- Carries the electrical ratings and safety warnings of a mains-powered driver for its whole life.
- Place: a shallow recess in the left side of a PC-ABS case, 75 wide, 42 high and 0.3 deep, with R1 corners.
- It is applied by hand at the end of assembly, and nothing else holds it.
- Cabinet air up to 50 °C, dust, and now and then a wipe with a cloth. Cabinet neighbours may slide past the case.
- Quantity: 10,000 a year.

A label that must stay legible through heat and wiping is better in polyester than in paper. Self-adhesive film, die cut from the roll, needs no other fixing.

At 69 × 38 mm it leaves 3 mm at each end of the recess and 2 mm above and below, so it can be placed by hand without riding up on the edge. The film is 0.2 mm thick in a recess of 0.3 mm. Its face therefore lies 0.1 mm below the case, where a passing part will not catch it. The corners are rounded to 1 mm, since sharp ones lift first.

The model, in CadQuery:

```python
"""Rating label."""

import cadquery as cq

LABEL_T = 0.2
RATING_LABEL = (69, 38, 92.5, 107)  # width, height, and its middle on the drive's side: behind the front face, and above the lowest edge; here it is drawn flat about the origin

w, h = RATING_LABEL[:2]

result = cq.Workplane("XY").rect(w, h).extrude(LABEL_T).edges("|Z").fillet(1)
```
